In a five-port air valve a sliding spool connects the ports through this stationary liner. Some leakage past the spool is allowed, but no rubber may rub on it.

Positions are along the axis from the middle gallery.

- Housing: aluminium bore 11.5 mm, from a shoulder at -19.5 to a stop at 19.7. Galleries 4 mm wide at 0, ±7 and ±14 must be sealed from each other at 1.0 MPa, proof 1.5 MPa. Round each, the bore is relieved to 12.3 mm diameter, with 30° ramps so that O-rings can pass uncut; the relief is 4.8 mm wide at the bore and leaves 2.2 mm lands between galleries.
- The housing distorts slightly when screwed down; the spool must stay free.
- Spool: hardened 440C, 8 mm diameter, lapped to fit with 6 µm play. Its centre land is 3.5 mm long, with a 10.5 mm waist on each side. It moves 1.75 mm either way from the middle.
- Supply and exhaust must never be joined in mid-stroke. Open area at each end of the stroke: at least 20 mm².
- Life 50 million cycles in dry air, -5 to 60 °C.
- Quantity: 50,000 a year.

The few microns of play must survive both wear and temperature, so the sleeve is of the spool's own steel, 440C, hardened to 58 HRC. It is turned and cross-drilled, hardened, then ground and honed.

The 3.5 mm centre land limits the windows. At 3.2 mm diameter it overlaps them by 0.15 mm at each edge in the middle. After 1.75 mm of travel half of each window is open, and six give 24 mm². Six leave bridges of 0.9 mm at the bore; seven would leave 0.3 mm. A 3.6 mm groove round each row spreads the air to all six windows.

Outside, 11.4 mm in the 11.5 mm bore lets the sleeve float. Six O-rings of 1 mm cord, at ±3.5, ±10.5 and ±17.5, seal the galleries and keep the housing's distortion away. Their grooves have a 10 mm root, which gives 25% squeeze and leaves a 1 mm wall.

A length of 39 mm leaves 0.2 mm of end play.

CAD program (build123d, mm):

```python
"""Sleeve."""

from build123d import *

PITCH = 7
GALLERIES = [k * PITCH for k in range(-2, 3)]  # EA, A, P, B, EB
SLEEVE_RINGS = [(k + 0.5) * PITCH for k in range(-3, 3)]
BORE_D = 11.5
SLEEVE_D = 11.4
SLEEVE_L = 39
RING_ROOT, RING_GROOVE, WINDOW_ROOT, WINDOW_GROOVE = 10, 1.4, 10, 3.6
WINDOW_D = 3.2
WINDOWS = 6
SLEEVE_BORE = 8
EDGE = 0.3
UP = (Align.CENTER, Align.CENTER, Align.MIN)
CUT = Mode.SUBTRACT


def turned(*profile):
    """A solid of revolution about z, from (radius, z) corners."""
    with BuildPart() as solid:
        with BuildSketch(Plane.XZ):
            Polygon(*profile, align=None)
        revolve(axis=Axis.Z)
    return solid.part


def tube(outer, inner, z0, z1):
    return turned((inner / 2, z0), (outer / 2, z0), (outer / 2, z1), (inner / 2, z1))


with BuildPart() as sleeve:
    Cylinder(SLEEVE_D / 2, SLEEVE_L)
    chamfer(sleeve.edges().filter_by(GeomType.CIRCLE), EDGE)
    Hole(SLEEVE_BORE / 2)
    for places, root, width in ((SLEEVE_RINGS, RING_ROOT, RING_GROOVE), (GALLERIES, WINDOW_ROOT, WINDOW_GROOVE)):
        add([tube(BORE_D, root, z - width / 2, z + width / 2) for z in places], mode=CUT)
    with Locations(*[(0, 0, z) for z in GALLERIES]):
        with PolarLocations(WINDOW_D, WINDOWS):
            Cylinder(WINDOW_D / 2, SLEEVE_D / 2, rotation=(0, 90, 0), align=UP, mode=CUT)

result = sleeve.part
```
